A 21 kg battery sits on the steel base plate of an indoor vehicle. Two straps hold it down and keep it from sliding fore and aft. Something must seat it and stop it sliding sideways.

1. Battery: 190 mm along the vehicle, 380 mm across, 185 mm high.
2. It is lowered in from above by its handles, so it must find its place without force.
3. Sockets project from both sides, the lowest starting 90 mm above the battery's underside.
4. The straps cross 140 mm either side of the middle. Their legs come down to the base with inner faces 96 mm fore and aft of the middle.
5. Side load: allow the battery's own weight, 206 N.
6. It becomes a permanent part of the base. 200 a year.

Only the sides need guarding, so the part is a shallow channel: 2 mm S235, laser-cut, folded twice and welded to the base, then powder-coated with it.

The walls stand 384 mm apart inside, which leaves the battery 2 mm on each side as it comes down. They are 25 mm high, well below the sockets. If the whole 206 N pushes at the top of one wall, the bending is about 5 Nm over a 170 mm length, or some 45 MPa.

The channel is 170 mm long, 20 mm shorter than the battery. That keeps its ends 11 mm inside the strap legs, whose feet then stand flat on the base. Both ends stay open, because the straps already hold the battery in that direction.

CAD program (FreeCAD, mm):

```python
"""Battery tray.

z = 0 is the ground under the vehicle; the tray's underside lies on top of the base plate, at z = 29. x runs along the vehicle, from the battery's middle.
"""

import FreeCAD as App
import Part
from FreeCAD import Vector

SKIN = 2
EDGE_LOW = 22
PLATE = 5  # the load-bearing plates of the frame
BASE = EDGE_LOW + 2
FLOOR = BASE + PLATE
BATTERY = (190, 380, 185)


def fillet_bends(shape, y, z, radius):
    """Round the two edges along x at -y and y, at height z."""
    edges = [
        e for e in shape.Edges
        if abs(abs(e.CenterOfMass.y) - y) < 0.001 and abs(e.CenterOfMass.z - z) < 0.001
    ]
    return shape.makeFillet(radius, edges)


def make_battery_tray():
    x = BATTERY[0] / 2 - 10
    y = BATTERY[1] / 2 + 2 * SKIN
    top = FLOOR + 25
    points = [
        (-y, top), (-y, FLOOR), (y, FLOOR), (y, top),
        (y - SKIN, top), (y - SKIN, FLOOR + SKIN), (-y + SKIN, FLOOR + SKIN), (-y + SKIN, top),
    ]
    section = [Vector(-x, py, pz) for py, pz in points]
    tray = Part.Face(Part.makePolygon(section + section[:1])).extrude(Vector(2 * x, 0, 0))
    tray = fillet_bends(tray, y, FLOOR, 2 * SKIN)
    return fillet_bends(tray, y - SKIN, FLOOR + SKIN, SKIN)


result = make_battery_tray()
Part.show(result)
```
